A crawler's track belt is tightened by pushing its drive case backwards, and this block is what the pushing bolt, an M5 × 50 with a jam nut, reacts against. It sits on the inner face of a 4 mm side plate, held through two 4.5 mm holes 20 mm apart across the track. The bolt runs lengthwise midway between them, 6 mm from the plate, and its tip bears on a rib of the case. Between plate and case there are 17 mm at the tighter of the two places. From the holes' line, the rib's face moves between 8 and 30 mm to the rear. Reckon with 210 N along the bolt, wet and gritty; 48 a year.

The bolt's axis is 6 mm off the plate, so a 12 mm square bar puts the thread in its middle. It leaves 5 mm to the case at the tighter place, and 2 mm to the rib when the case is fully forward.

I saw it 32 mm long from 6061-T6 bar and tap it in a jig; no face needs milling. The M5 thread runs through all 12 mm, 2.4 diameters, which is ample in aluminium for 210 N and for repeated turning. The two M4 threads for the plate also go right through and keep 5.5 mm of metal from the bolt's thread. The load's 6 mm offset makes only 1.3 N·m, which the two screws and the block's face on the plate take. The block is the same either way up, so one piece serves all four places.

CAD program (build123d, mm):

```python
"""Tension block."""

from functools import cache
from build123d import *

def grid(xs, ys):
    return [(x, y) for x in xs for y in ys]


def both(size, middle=0.0):
    return (middle - size, middle + size)


PITCH = {2: 0.4, 3: 0.5, 4: 0.7, 5: 0.8, 6: 1.0, 8: 1.25, 10: 1.5, 12: 1.75}
DOWEL_D = 4
LEAD_IN = 0.5
TENSION_BAR = 12
TENSION_L = 32
TENSION_SCREW = 10
X = Vector(1, 0, 0)
Z = Vector(0, 0, 1)
DOWN = (Align.CENTER, Align.CENTER, Align.MAX)
CUT = Mode.SUBTRACT


def on(points, z):
    return [(x, y, z) for x, y in points]


def holes(kind, points, out, d, depth=0, blind=False, pitch=None):
    """Holes with their mouths at the points, open toward out. kind: drill, tap, fit (H7, with a lead-in), flat (a counterbore) or sink (90 degrees, d at the mouth)."""
    with Locations(*[Plane(point, z_dir=out) for point in points]):
        if kind == "sink":
            Cone(0, d / 2, d / 2, align=DOWN, mode=CUT)
            return
        Cylinder(d / 2, depth, align=DOWN, mode=CUT)
        if kind == "fit":
            Cone(d / 2, d / 2 + LEAD_IN, LEAD_IN, align=DOWN, mode=CUT)
        if kind == "fit" and blind and d <= DOWEL_D:
            Cylinder(d / 2 - 0.1, depth + 1, align=DOWN, mode=CUT)
        if kind == "tap" and blind:
            lead = pitch or PITCH[d]
            Cylinder(round(d - lead, 1) / 2, depth + 3 * lead, align=DOWN, mode=CUT)


@cache
def make_tension_block():
    """Its bolt pushes the case back"""
    with BuildPart() as block:
        Box(TENSION_BAR, TENSION_L, TENSION_BAR)
        holes("tap", [(TENSION_BAR / 2, 0, 0)], X, 5, TENSION_BAR)
        holes("tap", on(grid([0], both(TENSION_SCREW)), TENSION_BAR / 2), Z, 4, TENSION_BAR)
    return block.part


result = make_tension_block()
```
